This is the large gear of the first reduction in a robot's forearm roll drive. A motor pinion with 13 teeth, module 1, profile shift +0.4 and 12 mm face drives it at 58.5 mm centre distance. The ratio must be 8:1.

It sits on a shaft seat of 11.02 mm diameter, 17 mm long from the shaft's end to a shoulder of 12.01 mm diameter. A 4 × 4 × 10 mm key, sunk 2.5 mm, has its middle 8 mm from the end. A bearing bridge begins 14 mm from the end, with a 24 mm opening around the shaft.

Two M6 cap screws hold that bridge and must be driven with the wheel already in place. They stand 38 mm from the axis, at 69.5° and 246.5° from the key, anticlockwise as seen from the bridge. Peak torque on the shaft is 21 N m, in both directions, in grease. 1,500 a year.

8 × 13 gives 104 teeth. The centre distance is the standard (104 + 13) / 2 = 58.5 mm, so the pinion's +0.4 shift is matched by −0.4 here. The face is 10 mm, narrower than the pinion's, so it stays covered if the two sit slightly apart.

The wheel is 16MnCr5: turned, hobbed and case-hardened, with flanks and bore ground afterwards.

A 20 mm hub carries the bore on to the shaft's shoulder and enters the bridge's opening with 2 mm all round. The shoulder can't stop the wheel, as the bore's chamfer opens to 12 mm; a flat press plate that comes to rest on the shaft's end sets the wheel flush with it. Over the 17 mm, less the chamfers and the 4 mm keyway, the 0.02 mm press fit should hold about 53 N m at a friction of 0.12, so the key is a safeguard.

Two 14 mm holes let the screws' 10 mm heads through. They leave a rim of about 5 mm under the teeth. The web stays solid otherwise.

CAD program (FreeCAD, mm):

```python
"""Lay wheel."""

import math
import FreeCAD as App
import Part
from FreeCAD import Vector

LEAD = 0.5  # lead-in chamfers
BACKLASH = 0.03
Z = Vector(0, 0, 1)


def polar(radius, angle):
    return Vector(radius * math.cos(math.radians(angle)), radius * math.sin(math.radians(angle)), 0)


def meshed(teeth, angle, toward, mate):
    """The angle at which a gear meshes with `teeth`, which stands at `angle` and sees it in the direction `toward`."""
    return toward + 180 + (180 + (toward - angle) * teeth % 360) / mate


# Lay wheel teeth
module, count, width, shift = 1, 104, 10, -0.4
tip = module * (count + 2 + 2 * shift)

# Numbers of teeth
LAY_SHAFT_TEETH, J4_WHEEL_TEETH = 14, 112
LAY_ANGLE = -76
LAY_TURN = meshed(J4_WHEEL_TEETH, 0, LAY_ANGLE, LAY_SHAFT_TEETH)
BRIDGE_SCREWS = [Vector(1, -38, 0), Vector(1, 38, 0)]

# Hub and its bore
hub, bore, length = 20, 11, 17

# A parallel key to DIN 6885 on the +x side of a shaft
key_width, key_height, key_sunk = 4, 4, 2.5
key_roof = bore / 2 - key_sunk + key_height + 0.2


def tooth_angle(module, count, shift, radius, backlash):
    """Half the angle, in degrees, that an involute tooth of 20 degrees takes up at a radius."""
    pressure, pitch = math.radians(20), module * count / 2
    roll = math.acos(min(pitch * math.cos(pressure) / radius, 1))
    thick = module * (math.pi / 2 + 2 * shift * math.tan(pressure)) - backlash
    return math.degrees(thick / (2 * pitch) + math.tan(pressure) - pressure - math.tan(roll) + roll)


def hob():
    """The tooth gaps; a tooth is left on +x."""
    root, top = tip / 2 - 2.25 * module, tip / 2 + 0.05

    def at(r, side):
        return polar(r, side * (180 / count - tooth_angle(module, count, shift, r, BACKLASH)))

    middle = 0.6 * root + 0.4 * top
    edges = [
        Part.Arc(at(root, 1), at(middle, 1), at(top, 1)).toShape(),
        Part.Arc(at(top, 1), Vector(top + 0.2, 0, 0), at(top, -1)).toShape(),
        Part.Arc(at(top, -1), at(middle, -1), at(root, -1)).toShape(),
        Part.LineSegment(at(root, -1), at(root, 1)).toShape(),
    ]
    gap = Part.Face(Part.Wire(edges)).extrude(Vector(0, 0, width))
    return [gap.rotated(Vector(), Z, (k + 0.5) * 360 / count) for k in range(count)]


# Turned blank; edges that stand out are chamfered
points = [
    (tip / 2 - LEAD, 0),
    (tip / 2, LEAD),
    (tip / 2, width - LEAD),
    (tip / 2 - LEAD, width),
    (hub / 2, width),
    (hub / 2, length - LEAD),
    (hub / 2 - LEAD, length),
    (bore / 2 + LEAD, length),
    (bore / 2, length - LEAD),
    (bore / 2, LEAD),
    (bore / 2 + LEAD, 0),
]
section = Part.Face(Part.makePolygon([Vector(r, 0, z) for r, z in points + points[:1]]))
blank = section.revolve(Vector(), Z, 360)
blank = blank.rotated(Vector(), Z, 180 / count)  # the seam falls in a tooth gap

# The bridge's screws go in through these
turn = App.Rotation(Z, LAY_ANGLE - LAY_TURN)
holes = [Part.makeCylinder(7, width, turn.multVec(p)) for p in BRIDGE_SCREWS]

keyway = Part.makeBox(key_roof, key_width, length, Vector(0, -key_width / 2, 0))

result = blank.cut(holes + [keyway]).cut(hob())
Part.show(result)
```
